Owners draw the wire floor of a bird cage forward to clean it. They need something to take hold of on its front rail.

- The rail is 10 mm square steel tube with a 1 mm wall and 1.5 mm corner radii, so its front face is flat over 7 mm. The pull is fixed at the middle of that face.
- Three fingers must fit behind it: at least 65 mm wide and 15 mm deep.
- It may stand out at most 25 mm from the face, so that nobody catches on it in passing.
- Sliding takes about 3 N; allow 20 N for a floor jammed with seed.
- It is coated 80 µm together with the floor, and gripped with bare hands.
- One per cage, 20,000 a year.

A single bent wire does the whole job: two legs and a bar in a U, with its ends welded to the rail. Wire of 3 mm fits well inside the 7 mm flat, which leaves room for the weld.

The legs are 80 mm apart and the bar's centre is 18 mm out. That leaves 77 x 16.5 mm for the fingers and makes the pull 19.5 mm deep in all.

For a 20 N tug at the middle, with the bar taken as simply held at its ends: 20 x 80 / 4 / 2.65 mm³ = 151 MPa. That is below the 235 MPa of S235 mild steel.

The corners are bent at 6 mm on the centre line, so there is no sharp corner against the hand. Both bends lie in one plane and turn the same way, which suits a CNC wire bender.

CAD program (OpenSCAD, mm):

```openscad
// Grate pull.

$fn = 96;

pull_d = 3;
pull_w = 80;
pull_out = 18;
pull_r = 6;

leg = pull_out - pull_r;
eps = 0.01;

module rod(length) {
    cylinder(d = pull_d, h = length);
}

module bend() {
    rotate_extrude(angle = 90)
        translate([pull_r, 0])
            circle(d = pull_d);
}

union() {
    // legs and bends
    for (side = [0, 1])
        mirror([side, 0, 0]) {
            translate([pull_w / 2, 0, 0])
                rotate([-90, 0, 0])
                    rod(leg + eps);
            translate([pull_w / 2 - pull_r, leg, 0])
                bend();
        }

    // grip
    translate([-(pull_w / 2 - pull_r) - eps, pull_out, 0])
        rotate([0, 90, 0])
            rod(pull_w - 2 * pull_r + 2 * eps);
}
```
